A 4 kg servo rotor has to be balanced for 3,000 rpm, but its magnets and core must not be drilled. Give it a ring at each end with metal to spare; that is 12,000 a year.

The ring sits on the shaft's 35.06 mm seat, hard against the end of the core. At the rear the seat runs 7 mm past the core; at the front we will place the shaft's shoulder to suit your ring. A glass band wound over the magnets, with a 68 mm bore, runs 3 mm on to the ring and is bonded to it.

The magnets end right beside the ring, and it must not short-circuit their field. The rotor may reach 130 °C, and the ring must not come loose.

Steel beside the magnets would draw off their field, so the ring is brass. C360 also turns and drills cleanly. It is cut from hollow bar.

The outside is 68, level with the magnets' crowns, so the band runs straight on to it. The thickness is 5: the band takes 3 of the rim, and the free end face is left for drilling. A flat-bottomed hole of 6 mm, milled 4 deep at radius 27, removes about 1 g, or 26 g mm. A common drill won't do at that depth: its point is 1.8 long and would run through the ring into the core. The usual limit for such a rotor, 8 µm x 4,000 g, is about 32 g mm, so a few holes at each end go a long way.

Brass outgrows the steel shaft by 35 x 8e-6 = 0.0003 mm a kelvin, 0.03 over 110 K. The bore is therefore 34.97: 0.09 tight when cold, and still 0.06 when hot. All edges have 0.5 chamfers.

CAD program (CadQuery, mm):

```python
"""Balance ring."""

import cadquery as cq

CORE_FLAT = 29.5
CORE_BORE = 35
MAGNET_T = 4.5
ROTOR_D = 2 * (CORE_FLAT + MAGNET_T)
BALANCE_T, BALANCE_BORE = 5, CORE_BORE - 0.03  # 0.09 tight, of which heat takes 0.03

BALANCE_EDGE = 0.5

result = (
    cq.Workplane("XY")
    .circle(ROTOR_D / 2)
    .circle(BALANCE_BORE / 2)
    .extrude(BALANCE_T)
    .edges("%CIRCLE")
    .chamfer(BALANCE_EDGE)
)
```
